The door of a benchtop autoclave swings on one upright pin, which also carries half of the steam's thrust on the door: 37 kN at 6.3 bar, a test pressure that it has to survive. The pin passes through a fork 120 mm high, with two ears 20.3 mm thick and bored 20 mm, and between them through the door beam's two bars, each 25 mm thick, 25 mm apart and bushed in bronze to a 20 mm bore. It must go in from above and come out again for service, the front is wiped with ethanol daily, and 300 pins a year are needed.

Bending decides the steel. Each side passes 18.4 kN from bar to ear, and their middles are 24.85 mm apart, which gives 458 N m, or about 590 MPa in a 19.9 mm pin. Annealed stainless would stay bent, so I chose 420, which can be hardened, and it has to be used in that state. It also stands the ethanol and damp.

The pin is turned in one piece. The shank has 0.1 mm of play in the 20 mm bores, enough to turn and to push in by hand. A head 26 mm wide and 4 mm high rests on the upper ear.

At the lower ear's underside the pin steps down to 16 mm and has a 12 mm groove for a standard snap-on clip. That clip does not fit over a 20 mm shaft, and the cone at the step also leads the pin through the bushes. Overall length is 128.5 mm.

CAD program (build123d, mm):

```python
"""Hinge pin."""

from build123d import *

CUT = Mode.SUBTRACT
PIN_D = 20
RUN_FIT = 0.1
HINGE_H = 120
SHAFT_R = (PIN_D - RUN_FIT) / 2
HINGE_PIN = [(13, 4), (13, 0), (SHAFT_R, 0), (SHAFT_R, 1 - HINGE_H), (8, -HINGE_H), (8, -HINGE_H - 4), (7.5, -HINGE_H - 4.5)]
CLIP_GROOVE = (6, -HINGE_H - 1.55, -HINGE_H - 0.2)  # radius, from, to: DIN 6799 12


def ring(section, mode=Mode.ADD):
    """A closed section, revolved about z."""
    with BuildSketch(Plane.XZ) as outline:
        Polygon(*section, align=None)
    revolve(outline.sketch, Axis.Z, mode=mode)


def shaft(outline, *grooves):
    ring([(0, outline[0][1]), *outline, (0, outline[-1][1])])
    for r, z0, z1 in grooves:
        ring([(r, z0), (r + 5, z0), (r + 5, z1), (r, z1)], CUT)


def turned(outline, *grooves):
    with BuildPart() as part:
        shaft(outline, *grooves)
    return part.part


result = turned(HINGE_PIN, CLIP_GROOVE)
```
